Slim clear rods stand in pockets in a base plate and carry rings at their tops. Each needs a brace where it leaves the plate.

1. The rod is acrylic, 3.5 mm in diameter, and stands square to the plate. The brace is slid down over its free end, which has a 0.3 mm chamfer.
2. The plate is flat acrylic. Around each rod its pocket has a countersink 4.2 mm across.
3. The closest two rods stand 12.6 mm apart, centre to centre, and each has its own brace.
4. A thread pushes sideways on the ring with under 0.1 N, up to 44 mm above the plate.
5. The brace is cemented to both rod and plate.
6. It must not catch the eye, since people watch the thread from above.
7. A strong magnet is used close by, and water drips on it.
8. Each course has 16, which makes 320 a year.

The brace has to cement to acrylic and stay unseen, so it is clear acrylic as well. It is round about one axis. Turning it from rod in one set-up keeps the bore square to the seat, so the brace doesn't tilt the post.

The disc is 10 mm across and 1.5 mm thick. At the closest pair of rods that leaves 2.6 mm between discs. Outside the countersink it has about 65 mm² of face to cement.

A short collar rises to 2.5 mm above the plate to hold more of the rod. It joins the disc in a hollow radius of 1 mm, so there is no sharp corner at its root. At its top, 4.5 mm across, the collar has a wall of 0.45 mm.

The bore is 3.6 mm, and the 0.1 mm of play takes the cement. Its lower edge has a 0.3 mm chamfer, which finds the rod's end when the foot is slid on.

CAD program (FreeCAD, mm):

```python
"""Foot. A disc that blends up to the post and braces its root."""

import math
import FreeCAD as App
import Part
from FreeCAD import Vector

POST_D = 3.5
ROD_PLAY = 0.1
LEAD_IN = 0.3
FOOT_D = 10.0
FOOT_T = 1.5
HUB_D = 4.5
BLEND = 1.0
FOOT_BORE = POST_D + ROD_PLAY

top, toe = Vector(HUB_D / 2, 0, FOOT_T + BLEND), Vector(HUB_D / 2 + BLEND, 0, FOOT_T)
outline = Part.makePolygon([
    top,
    Vector(FOOT_BORE / 2, 0, FOOT_T + BLEND),
    Vector(FOOT_BORE / 2, 0, LEAD_IN),
    Vector(FOOT_BORE / 2 + LEAD_IN, 0, 0),
    Vector(FOOT_D / 2, 0, 0),
    Vector(FOOT_D / 2, 0, FOOT_T),
    toe,
])
reach = BLEND * math.sqrt(0.5)
middle = Vector(toe.x - reach, 0, top.z - reach)
blend = Part.Arc(toe, middle, top).toShape()
profile = Part.Face(Part.Wire(outline.Edges + [blend]))
foot = profile.revolve(Vector(0, 0, 0), Vector(0, 0, 1), 360)

result = foot
Part.show(result)
```
